This is the long side member of a machine's wheeled platform; machine and platform together weigh 1,340 kg. Two are used per platform, 600 a year. Positions are from the middle of its length.

- Outside length of the platform: 2,608 mm.
- At each end it meets an end member, 76.2 wide and 152.4 high, at a right angle. That member is cut at 45° from the outer corner.
- A flat steel deck lies on top. Its underside is 152.4 above the wheel and foot pads.
- Three cross members, 76.2 wide and 152.4 high, butt against its inner face.
- Wheel pads, 140 x 110, at ±1,023, centred 18 inward of the member's centre line.
- Foot pads, 70 x 46, at 0 and ±1,177, on the centre line. An M16 levelling screw rises through each and may stand more than 11 mm above the pad.
- Worst load: 8.7 kN, taken at mid-length, while it rests on the wheels.
- Indoor use; the neighbours are weldable steel.

The member is a beam on two wheels 2,046 apart, with flat faces wanted above and below. Rectangular S235 tube, 76.2 x 152.4 x 4.76, gives both faces without any fabrication and welds to its neighbours.

Both ends are sawn at 45°, so the outer side is 2,608 long and the inner one 2,455.6. The corners then close without open tube ends or caps.

Three 18 mm holes in the bottom wall, at 0 and ±1,177, let the M16 levelling screws rise into the tube. The middle hole lies where bending is greatest. There the moment is 8.7 kN x 2,046/4 = 4.45 kN m, and the section left beside the hole has a modulus of about 69,000 mm³. The stress is about 65 MPa, just over a quarter of the steel's yield.

CAD program (CadQuery, mm):

```python
"""Long skirt."""

import cadquery as cq

PLATFORM_L = 2608
PLATFORM_X = 773
SKIRT_H = 152.4
SKIRT_W = 76.2
TUBE_WALL = 4.76
TUBE_R = 9.5
JACK_X = (-404, 773, 1950)


def tube(length, width, height, wall, radius):
    """A rectangular tube along x, centred on the origin."""
    outer = cq.Workplane("XY").box(length, width, height).edges("|X").fillet(radius)
    inner = (
        cq.Workplane("XY")
        .box(length, width - 2 * wall, height - 2 * wall)
        .edges("|X")
        .fillet(radius - wall)
    )
    return outer.cut(inner)


def skirt_tube(length):
    """A tube with mitred ends, its long side at -y."""
    half, w = length / 2, SKIRT_W
    mitre = (
        cq.Workplane("XY")
        .polyline([(-half - w / 2, -w), (half + w / 2, -w), (half - 1.5 * w, w), (1.5 * w - half, w)])
        .close()
        .extrude(SKIRT_H, both=True)
    )
    return tube(length + w, SKIRT_W, SKIRT_H, TUBE_WALL, TUBE_R).intersect(mitre)


# room for the levelling screws
screw_holes = (
    cq.Workplane("XY", origin=(0, 0, -SKIRT_H / 2))
    .pushPoints([(x - PLATFORM_X, 0) for x in JACK_X])
    .circle(18 / 2)
    .extrude(10)
)

result = skirt_tube(PLATFORM_L).cut(screw_holes)
```
